Under a robot's battery hatch lie bare copper links and studs at 22 V that carry up to 175 A. Someone changing the battery mustn't be able to touch them or drop a nut on them. Design the cover.

Heights are from the floor. Main fuse and contactor stand in line on x = 0. The fuse is 22 x 46 mm, middle at y = -3, 26 mm high, with studs at y = -18 and 12. The contactor is 36 x 64 mm, middle at y = 56, with studs at y = 32 and 80; its middle 32 mm rises to 43 mm. These studs end at 34 mm. A copper link 15 mm wide runs from the last one to a stud on the fuse board at x = -60, y = 80, which ends at 25 mm.

The board's top is at 7.6 mm and its edge at x = -22. The battery's cradle begins at x = 21. A 9 mm lead with a 28 mm lug leaves the first stud toward -y, 27 mm up. A small fuse holder, 22 x 40 mm with M3 threads 24 mm apart, needs a place too, with a 3 mm wire from the stud at y = 32. The floor can be drilled.

The live parts form an L, so the cover does too: a box over fuse and contactor, and a wing over the link to the fuse board. It is one PETG print, insulating and 2 mm thick, made upside down on its flat roof so that the roof needs no support.

The box is 41 mm wide, which fits between the board's edge and the battery's cradle. It stands on the floor. The wing starts 11 mm up and so passes 3.4 mm over the board.

The roof is 42 mm high, 6 mm over the tallest studs inside. The contactor's insulated middle is taller, so it comes up through a fitted opening of 37 x 33 mm and closes it. The battery lead enters by an 11 mm slot in the end wall, open to the floor, so the cover drops over a lead that is already connected.

The small fuse holder goes on the roof, where it can be reached; its wire comes up through an 8 mm hole. Three bosses take tapping screws from under the floor, out of reach from the hatch.

The part in FreeCAD (millimetres):

```python
"""Terminal cover. It shuts in every stud and link of the plus side.

Fuse and contactor stand on x = 128 here, not on x = 0; z = 0 is the floor."""

import FreeCAD as App
import Part
from FreeCAD import Vector

CLEAR = {2.5: 2.9, 3: 3.4, 4: 4.5, 5: 5.5, 6: 6.6, 8: 9}
TAPPING_PILOT = 2.3
POWER_X = 128
CONTACTOR_L, CONTACTOR_W, CONTACTOR_Y = 36, 64, 56
MAIN_FUSE_W, MAIN_FUSE_Y = 46, -3
LOGIC_FUSE_W, LOGIC_FUSE_Y = 40, -36  # on the terminal cover
TERMINAL_Z = 22
TERMINAL_LAND = 16
LUG_L = 28
LUG_D = 10
COVER_H, COVER_WALL, COVER_PLAY, COVER_WING_W, COVER_WING_Z, COVER_BOSS = 42, 2, 0.5, 17, 11, 8
COVER_SCREWS, COVER_PORT = [(POWER_X + s * 15.5, y) for s, y in ((-1, -20), (1, -20), (1, 92.5))], (POWER_X - 13, 12)
FUSE_BOARD_X = 68
FUSE_STUD_Y = 80


def drill(shape, points, d, z, depth):
    """Holes from z down into the piece."""
    for x, y in points:
        shape = shape.cut(Part.makeCylinder(d / 2, depth, Vector(x, y, z - depth)))
    return shape


def unit_screws(width):
    """The distance of a unit's two screws from its middle."""
    return (width - 16) / 2


def tongue(foot, centre, side):
    """A face with a straight foot and a round end about centre; side is half its width."""
    tip = (centre - foot).normalize() * side.Length
    edges = [
        Part.LineSegment(foot - side, centre - side),
        Part.Arc(centre - side, centre + tip, centre + side),
        Part.LineSegment(centre + side, foot + side),
        Part.LineSegment(foot + side, foot - side),
    ]
    return Part.Face(Part.Wire([e.toShape() for e in edges]))


LEAD_Y = MAIN_FUSE_Y - unit_screws(MAIN_FUSE_W) - LUG_L


def cover_room(wall, height, wing_z):
    """The room round lug, main fuse and contactor, with a wing over the fuse board's plus stud."""
    start, end = LEAD_Y, CONTACTOR_Y + CONTACTOR_W / 2
    gap = COVER_PLAY + wall
    room = Part.makeBox(CONTACTOR_L + 2 * gap, end - start + 2 * gap, height,
                        Vector(POWER_X - CONTACTOR_L / 2 - gap, start - gap, 0))
    room = room.makeFillet(1 + wall, [e for e in room.Edges if e.BoundBox.ZLength > 1])
    wing = tongue(Vector(POWER_X, FUSE_STUD_Y, wing_z), Vector(FUSE_BOARD_X, FUSE_STUD_Y, wing_z),
                  Vector(0, COVER_WING_W / 2 + wall, 0))
    return room.fuse(wing.extrude(Vector(0, 0, height - wing_z))).removeSplitter()


cover = cover_room(COVER_WALL, COVER_H, COVER_WING_Z)
cover = cover.cut(cover_room(0, COVER_H - COVER_WALL, 0))
for x, y in COVER_SCREWS:
    cover = cover.fuse(Part.makeCylinder(COVER_BOSS / 2, COVER_H, Vector(x, y, 0))).removeSplitter()

length = CONTACTOR_L + 2 * COVER_PLAY
width = CONTACTOR_W - 2 * (TERMINAL_LAND - COVER_PLAY)
cover = cover.cut(Part.makeBox(length, width, COVER_H, Vector(POWER_X - length / 2, CONTACTOR_Y - width / 2, 0)))

# way in for the plus lead
lead = tongue(Vector(POWER_X, LEAD_Y, 0), Vector(POWER_X, LEAD_Y, TERMINAL_Z + LUG_D / 2),
              Vector((LUG_D + 1) / 2, 0, 0))
cover = cover.cut(lead.extrude(Vector(0, -COVER_PLAY - COVER_WALL, 0)))

cover = drill(cover, [COVER_PORT], 8, COVER_H, COVER_WALL)
logic_fuse_screws = [(POWER_X + s * unit_screws(LOGIC_FUSE_W), LOGIC_FUSE_Y) for s in (-1, 1)]
cover = drill(cover, logic_fuse_screws, CLEAR[3], COVER_H, COVER_WALL)
cover = drill(cover, COVER_SCREWS, TAPPING_PILOT, 9, 9)

result = cover.removeSplitter()
Part.show(result)
```
